This is the front wall of the welded case round a hydraulic breaker. Heights are measured down from the case's top, depths forward from the chisel's axis. It closes the 142 mm between two side plates, from the top flange's underside at 20 mm to the nose plate at 710 mm. Its inner face must be 86 mm forward, flush with the flange's opening, down to 170 mm, and 71 mm forward from 435 mm down.

Plastic pads, 44 mm across with 24 mm stems, sit in it at 468 and 670 mm. When the operator levers with the chisel they push outward with 20 and 29 kN. At the lower one, a collar round the side plates begins 87 mm forward. A grease gun must reach nipples at 512 and 638 mm, and a charging hose a valve at 138 mm, closed by a standard plug for a 32 mm hole. 60 a year.

The lower pad sets the thickness. Its 29 kN, spread over 44 mm, bends the wall with about 500 Nm at each side weld. I count on 111 mm of wall to share that, 71 mm above the pad's middle and the 40 mm left below it, so 10 mm S355 plate would see about 270 MPa there. At 8 mm it would be near 420 and would yield. Midway between the welds the moment is still about 370 Nm, and the holes for this pad and for the nipple at 638 mm leave only 65 mm of the 111. There a 10 mm plate would see about 345 MPa, 3% short of yielding, which is too little in hand for this wall. So it is 12 mm thick, which brings that down to about 240 MPa, and the 270 at the welds to about 190. The outer face then lies 83 mm forward, still 4 mm clear of the collar.

The inner face steps in by 15 mm between 170 and 435 mm. Two slight bends of about 3°, 25 mm radius inside, do that in one piece, so there is no cross seam in a wall that is hammered all day. The plate is 142 mm wide and fits between the side plates, which leaves an outside corner for the long fillet welds. Fillets on that side alone can't carry the 500 Nm, though: one of 6 mm, 4.2 mm thick in the throat, would see some 1500 MPa. So both long edges are bevelled at 45° from the outside, down to 1 mm at the inner face, and welded right through, with a fillet of only 3 mm on top, which clears the collar.

All holes lie on the centreline: 32 mm at the charging valve, 22 mm for the grease gun's coupler at each nipple, and 24.4 mm for the pads' stems. The stems drop in loosely and can't wander, so the pads need no screws to shake loose.

The model, in build123d:

```python
"""Case face. Holed for the charging hose, the grease gun and the pads.

x is forward from the chisel's axis, y is up from the case's top, so heights in the case are negative.
"""

import math
from collections import namedtuple
from build123d import *

SLIP = 0.4  # play of a pad's stem in its hole, on the diameter
PLUG_HOLE = 32  # shut by a rubber plug
Eye = namedtuple("Eye", "at r")  # an outline wraps round this circle
FLANGE_T = 20
CASE_IN = 71
CASE_T = 12  # at 10 it would come within 3% of yielding at the lower pad's hole
ROOT = 1  # left square at the inner face, where the long edges are bevelled to be welded right through
CASE_FRONT = 86
CASE_END = -710
WEAR_STEM = 24
WEAR_Y = (-468, -670)
INNER_BUSH = 88
FRONT_BUSH = 92
NIPPLE_HOLE = 22
BUSHES = {INNER_BUSH: (-512, -530), FRONT_BUSH: (-638, -675)}  # by its seat, the levels of each bush's grease nipple and cross pin
GAS_VALVE_Y = -138


def polar(length, angle, start=(0, 0)):
    return (start[0] + length * math.cos(math.radians(angle)), start[1] + length * math.sin(math.radians(angle)))


def heading(a, b):
    return math.degrees(math.atan2(b[1] - a[1], b[0] - a[0]))


def outline(*points):
    """A face, counter-clockwise through corners (x, y), rounded corners (x, y, radius) and Eyes."""
    nodes = [(Vector(*p.at), p.r, 0) if isinstance(p, Eye) else (Vector(*p[:2]), 0, p[2] if len(p) > 2 else 0) for p in points]
    lines = []
    for (a, ra, _), (b, rb, _) in zip(nodes, nodes[1:] + nodes[:1]):
        right = (b - a).normalized().rotate(Axis.Z, -90 + math.degrees(math.asin((ra - rb) / (b - a).length)))
        lines.append([a + right * ra, b + right * rb])
    ways, edges = [(b - a).normalized() for a, b in lines], []
    for k, (centre, eye, radius) in enumerate(nodes):
        turn = math.atan2(ways[k - 1].cross(ways[k]).Z, ways[k - 1].dot(ways[k]))
        if radius:
            back = radius * math.tan(abs(turn) / 2)
            lines[k - 1][1], lines[k][0] = centre - ways[k - 1] * back, centre + ways[k] * back
        if radius or eye:
            edges.append(Edge.make_tangent_arc(lines[k - 1][1], ways[k - 1], lines[k][0]))
    return Face(Wire(edges + [Edge.make_line(a, b) for a, b in lines]))


def beside(path, distance):
    """The path moved to its left."""
    ways = [heading(a, b) for a, b in zip(path, path[1:])]
    turns = [(b - a + 180) % 360 - 180 for a, b in zip(ways[:1] + ways, ways + ways[-1:])]
    return [polar(distance / math.cos(math.radians(t / 2)), w + 90 + t / 2, p) for p, w, t in zip(path, ways[:1] + ways, turns)], turns


def bent(path, thickness, radius=0):
    """The section of a bent strip: path is one face, the metal lies to its left; radius inside each bend, or a list of them."""
    other, turns = beside(path, thickness)
    radii = [0, *(radius if isinstance(radius, list) else [radius] * (len(path) - 2)), 0]
    right = [(*p, r and r + thickness * (t > 0)) for p, r, t in zip(path, radii, turns)]
    left = [(*p, r and r + thickness * (t < 0)) for p, r, t in zip(other, radii, turns)]
    return outline(*right, *left[::-1])


X = Vector(1, 0, 0)


def strip(path, thickness, width, radius=0):
    """A flat or bent strip, centred on z = 0."""
    with BuildPart() as part:
        with BuildSketch():
            add(bent(path, thickness, radius))
        extrude(amount=width / 2, both=True)
    return part.part


def rod(diameter, start, way, length, mode=Mode.ADD):
    add(Solid.make_cylinder(diameter / 2, length, Plane(start, z_dir=way)), mode=mode)


def bore(diameter, start, way, length):
    rod(diameter, start, way, length, Mode.SUBTRACT)


CASE_FACE = [(CASE_IN, CASE_END), (CASE_IN, -435), (CASE_FRONT, -170), (CASE_FRONT, -FLANGE_T)]
WEAR_HOLE = WEAR_STEM + SLIP

with BuildPart() as part:
    add(strip(CASE_FACE[::-1], CASE_T, 2 * CASE_IN, 25))
    chamfer(part.edges().filter_by(Axis.Y).group_by(Axis.X)[-1], CASE_T - ROOT)  # from the top of both outer edges it runs on round the bends
    for y, diameter in [(GAS_VALVE_Y, PLUG_HOLE), *((y, NIPPLE_HOLE) for y, _ in BUSHES.values()), *((y, WEAR_HOLE) for y in WEAR_Y)]:
        bore(diameter, (0, y, 0), X, CASE_FRONT + CASE_T)

result = part.part
```
